- Keeps a 5 mm plastic pivot pin from jumping out of its open-topped seat, while the pin stays free to turn through 8.5°.
- Datum: axis of a screw post for a 2.9 mm screw, on its flat top.
- The pin lies across, 7 mm from that axis, with its centre 2.7 mm below the top face. Its seat is a wall 3.2 mm thick at the top, level with the post, which ends 13 mm from the axis. Along one side of the wall moves the arm that carries the pin; its flank is 4 mm from the screw's axis, and it stands higher than the post.
- The two pins carry a floor robot's brush frame. When a parcel lands upside down, the one nearer the frame's motor pushes up with about 40 N.
- Two per robot, 200,000 a year. Dusty, room temperature.

The pin's top lies 2.7 - 2.5 = 0.2 mm below the post's face. A flat bar laid across therefore holds it in without pinching it, and needs no groove of its own.

The bar is 16.5 × 6.4 × 4 mm. It runs from just behind the screw to the far end of the seat's wall and is wider than the wall. One 3.2 mm hole takes the screw.

It is weakest across that hole, where 3.2 mm of width is left. 40 N at 7 mm makes 280 N mm; over 3.2 × 4² / 6 = 8.5 mm³ that is 33 MPa. ABS yields at about 40. A bar 3 mm thick has only 3.2 × 3² / 6 = 4.8 mm³ there; at 58 MPa it would be 18 MPa over and too weak for such a landing. The landing is still to be tested. At 2 mm it would be 131 MPa and would break.

It is moulded flat in a plain two-part mould. Rounded corners and a little draft are all the shape it needs.

The part in FreeCAD (millimetres):

```python
"""Pivot clamp."""

import math
import FreeCAD as App
import Part
from FreeCAD import Vector

DRAFT = 0.6
CLEAR = 3.2
FLOAT_X = -13
CLAMP_SCREW_X = -20
CLAMP_T = 4


def rect(x0, x1, y0, y1, r, z):
    up = Vector(0, 0, 1)
    return Part.Wire([
        Part.makeLine(Vector(x0 + r, y0, z), Vector(x1 - r, y0, z)),
        Part.makeCircle(r, Vector(x1 - r, y0 + r, z), up, 270, 360),
        Part.makeLine(Vector(x1, y0 + r, z), Vector(x1, y1 - r, z)),
        Part.makeCircle(r, Vector(x1 - r, y1 - r, z), up, 0, 90),
        Part.makeLine(Vector(x1 - r, y1, z), Vector(x0 + r, y1, z)),
        Part.makeCircle(r, Vector(x0 + r, y1 - r, z), up, 90, 180),
        Part.makeLine(Vector(x0, y1 - r, z), Vector(x0, y0 + r, z)),
        Part.makeCircle(r, Vector(x0 + r, y0 + r, z), up, 180, 270),
    ])


def slab(x0, x1, y0, y1, r, z0, z1, lean=DRAFT):
    """A rounded rectangle at height z0, extruded to z1; its sides lean in toward z1."""
    d = (z1 - z0) * math.tan(math.radians(lean))
    foot = rect(x0, x1, y0, y1, r, z0)
    top = rect(x0 + d, x1 - d, y0 + d, y1 - d, r - d, z1)
    return Part.makeLoft([foot, top], True, True)


def post(at, d, z0, z1, lean=DRAFT):
    """A round post or hole of diameter d at z0 that narrows toward z1."""
    high = z1 - z0
    return Part.makeCone(d / 2, d / 2 - high * math.tan(math.radians(lean)), high, Vector(*at, z0))


ORIGIN = (0, 0)

clamp = slab(-3.5, FLOAT_X + 6 - CLAMP_SCREW_X, -3.2, 3.2, 1.5, 0, CLAMP_T)
result = clamp.cut(post(ORIGIN, CLEAR, 0, CLAMP_T))

Part.show(result)
```
